- A bumper for the lower right edge of an underwater vehicle, where it meets quay steps and the bottom.
- The hull's belt is the edge of a 12 mm HDPE plate. It runs through (x, z) = (39, 74), (55, 79), (69, 86) mm, x to the side and z up; the bumper is centred on the middle point.
- Taking the plate's middle as y = 0: a removable front shell starts at y = -6 and must come off with the bumper in place. A thin back shell starts at y = 6 and leans inward by 4°; it is what needs cover, as far as about y = 45.
- Worst knock: 15 kg, with the water in the hull, at 0.8 m/s, about 5 J.
- Salt water and sun. Replaced when worn, from outside. 60 a year.

The back shell is thin, so the bumper must stand further out than the shell and lean on the plate. I make it a solid block of PA12, sintered, because its inner face follows the curved edge and 60 a year pay for no mould.

It is 48 mm long. It starts at y = -5, which leaves the front shell free, with a 45° bevel that helps it over a step. Over the plate it stands about 13 mm out, and from y = 5 it falls to about 4 mm at y = 44, so that a flat step or the bottom bears straight on the plate, up to a tilt of 13°. Its outside is bowed, so that it slides off a step.

Two 2.9 mm thread-forming screws, 36 mm apart, go into the plate's edge, with their heads sunk and 2 mm of nylon beneath. The height lies over the plate to spare them. A pad that is highest behind the plate meets a step at about y = 34, 28 mm behind it, and the screws lie only 6 mm in from the plate's back face: they are pulled with 4.7 times the knock. At 7.5 mm deep in HDPE the two hold about 2 kN, so some 430 N starts to tear them out.

The edge of a step can still come up behind the plate. Such a knock tips the pad on the plate's narrow edge until it touches the shell, which then shares the load. I accept that for a pad that comes off with two screws, but the shell must help early. So the inner face behind the plate starts 0.2 mm clear of the shell and leans in by 4° too, and they touch within half a degree. With a straight inner face the pad would tip by 4° first, and stopping 5 J in the 2 mm that it tips at y = 34 would take 2.5 kN. The knock still goes into the thin shell, and pulls the screws as far as the shell gives: that stays the weak spot, and 5 J at y = 34 must be tried on a hull before the pad is released.

CAD program (FreeCAD, mm):

```python
"""Chin pad right."""

import math
import FreeCAD as App
import Part
from FreeCAD import Vector

SIDES = (1, -1)
CLEAR = {2.2: 2.6, 2.9: 3.3, 3: 3.4, 3.9: 4.5, 4: 4.5, 5: 5.5, 8: 9, 10: 10.2}  # clearance holes
WELL = {2.2: 5, 2.9: 6.4, 3: 6.4, 3.9: 8.5, 4: 8}  # room for head and driver
FRAME_T = 12
SEAM = FRAME_T / 2
RIM = [(0, 407), (23, 400), (45, 386), (64, 367), (81, 344), (105, 321), (134, 302), (157, 277), (169, 245), (172, 212), (164, 185),
       (144, 167), (120, 151), (101, 130), (89, 105), (69, 86), (39, 74), (0, 70)]  # top lobe, shoulder, cheek and chin
CHIN_PAD = ((55, 80), 48, 14)
PAD_BACK = 44
PAD_SEAT = 2  # under the screws' heads
PAD_FALL = [(1 - SEAM, 5), (0, 0), (SEAM - 1, 0), (PAD_BACK - 1, 8.8), (PAD_BACK, 9.8)]  # y, and how far the outside lies below its crest, which is over the frame
DRAFT = 4  # the back shell leans in by this
FIT = 0.2  # the play between pad and shell


def outline(*corners):
    """A face in (x, z) through corners, with their radii."""
    points = [Vector(c[0], 0, c[1]) for c in corners]
    joints = []
    for i, (p, corner) in enumerate(zip(points, corners)):
        if len(corner) < 3:
            joints.append((p, None, p))
            continue
        r = corner[2]
        back = (points[i - 1] - p).normalize()
        ahead = (points[(i + 1) % len(points)] - p).normalize()
        half = back.getAngle(ahead) / 2
        run = r / math.tan(half)
        middle = p + (back + ahead).normalize() * (r / math.sin(half) - r)
        joints.append((p + back * run, middle, p + ahead * run))
    edges = []
    for i, (start, middle, end) in enumerate(joints):
        if middle is not None:
            edges.append(Part.Arc(start, middle, end).toShape())
        edges.append(Part.LineSegment(end, joints[(i + 1) % len(joints)][0]).toShape())
    return Part.Face(Part.Wire(edges))


def both_sides(half):
    """A closed outline from its right half; points on the centre line stand once."""
    return [*half, *((-x, z) for x, z in reversed(half) if x)]


def prism(face, y0, y1, way=Vector(0, 1, 0)):
    """Extrudes a face in (x, z) from y0 to y1. It may lean: way is its run for each mm of y."""
    return face.translated(Vector(0, y0, 0)).extrude(way * (y1 - y0))


def seat(at, way):
    """Where a screw's head bears; way points out of its hole."""
    return App.Placement(at, App.Rotation(Vector(0, 0, 1), way))


def sink(shape, seats, d, depth, above):
    """Clearance holes for screws of size d, with room for head and driver above their seats."""
    for place in seats:
        way = place.Rotation.multVec(Vector(0, 0, 1))
        shape = shape.cut(Part.makeCylinder(CLEAR[d] / 2, depth, place.Base, way * -1))
        shape = shape.cut(Part.makeCylinder(WELL[d] / 2, above, place.Base, way))
    return shape


def rim_curve():
    """A cubic spline through the rim's points, with the unit tangent +x at both of its ends."""
    points = [Vector(x, 0, z) for x, z in [*both_sides(RIM), RIM[0]]]
    steps = [(b - a).Length for a, b in zip(points, points[1:])]
    knots = [0.0]
    for step in steps:
        knots.append(knots[-1] + step)
    inner = range(1, len(points) - 1)

    # tangents that keep the curvature continuous; each sweep at least halves the error
    tangents = [Vector(1, 0, 0)] * len(points)
    for _ in range(60):
        for i in inner:
            h0, h1 = steps[i - 1], steps[i]
            pull = (points[i] - points[i - 1]) * (3 * h1 / h0) + (points[i + 1] - points[i]) * (3 * h0 / h1)
            tangents[i] = (pull - tangents[i - 1] * h1 - tangents[i + 1] * h0) * (0.5 / (h0 + h1))

    poles = [points[0], points[0] + tangents[0] * (steps[0] / 3)]
    for i in inner:
        h0, h1 = steps[i - 1], steps[i]
        before = points[i - 1] + tangents[i - 1] * (h0 / 3)
        after = points[i] - tangents[i] * (h0 / 3)
        poles.append(after + (after - before) * (h1 / h0))
    poles += [points[-1] - tangents[-1] * (steps[-1] / 3), points[-1]]

    curve = Part.BSplineCurve()
    curve.buildFromPolesMultsKnots(poles, [4, *(1 for _ in inner), 4], knots, False, 3)
    return curve.toShape()


rim = rim_curve()
rim_face = Part.Face(Part.Wire([rim]))
rim_params = [rim.getParameterByLength(rim.Length * k / 2000) for k in range(1000)]


def rim_frame(spot):
    """On the rim next to a spot: x points out of the hull, y is the vehicle's y."""
    target = Vector(spot[0], 0, spot[1])
    u = min(rim_params, key=lambda u: (rim.valueAt(u) - target).Length)
    at, along = rim.valueAt(u), rim.tangentAt(u)
    out = Vector(-along.z, 0, along.x)
    return App.Placement(at, App.Rotation(out, Vector(0, 1, 0), along * -1, "XYZ"))


def on_rim(spot, u, w):
    """The place on the frame that lies u outward of the rim at a spot, and w along it."""
    p = rim_frame(spot).multVec(Vector(u, 0, w))
    return p.x, p.z


def pad_screw_seats(pad):
    spot, length, _ = pad
    spots = [on_rim(spot, 0, k * (length / 2 - 6)) for k in SIDES]
    return [rim_frame(s) * seat(Vector(PAD_SEAT, 0, 0), Vector(1, 0, 0)) for s in spots]


def rim_pad(pad):
    """A bumper that is screwed to the frame's edge, bears on it and leans in along the back shell."""
    spot, length, height = pad
    place = rim_frame(spot)
    out = place.Rotation.multVec(Vector(1, 0, 0))
    bow = outline((-14, -length / 2), (height - 5, -length / 2, 5), (height, 0, length / 1.5), (height - 5, length / 2, 5), (-14, length / 2))
    parts = []
    for (y0, drop0), (y1, drop1) in zip(PAD_FALL, PAD_FALL[1:]):
        parts.append(prism(bow.translated(Vector(-drop0, 0, 0)), y0, y1, Vector((drop0 - drop1) / (y1 - y0), 1, 0)))
    bumper = parts[0].multiFuse(parts[1:]).removeSplitter()

    fitted = bumper.transformed(place.toMatrix())
    fitted = fitted.cut(prism(rim_face, -SEAM, SEAM))
    lean = Vector(0, 1, 0) - out * math.tan(math.radians(DRAFT))
    fitted = fitted.cut(prism(rim_face.translated(out * FIT), SEAM, PAD_BACK + 1, lean))  # room for the shell
    fitted = sink(fitted, pad_screw_seats(pad), 2.9, PAD_SEAT + 1, height)
    return fitted.removeSplitter()


result = rim_pad(CHIN_PAD)
Part.show(result)
```
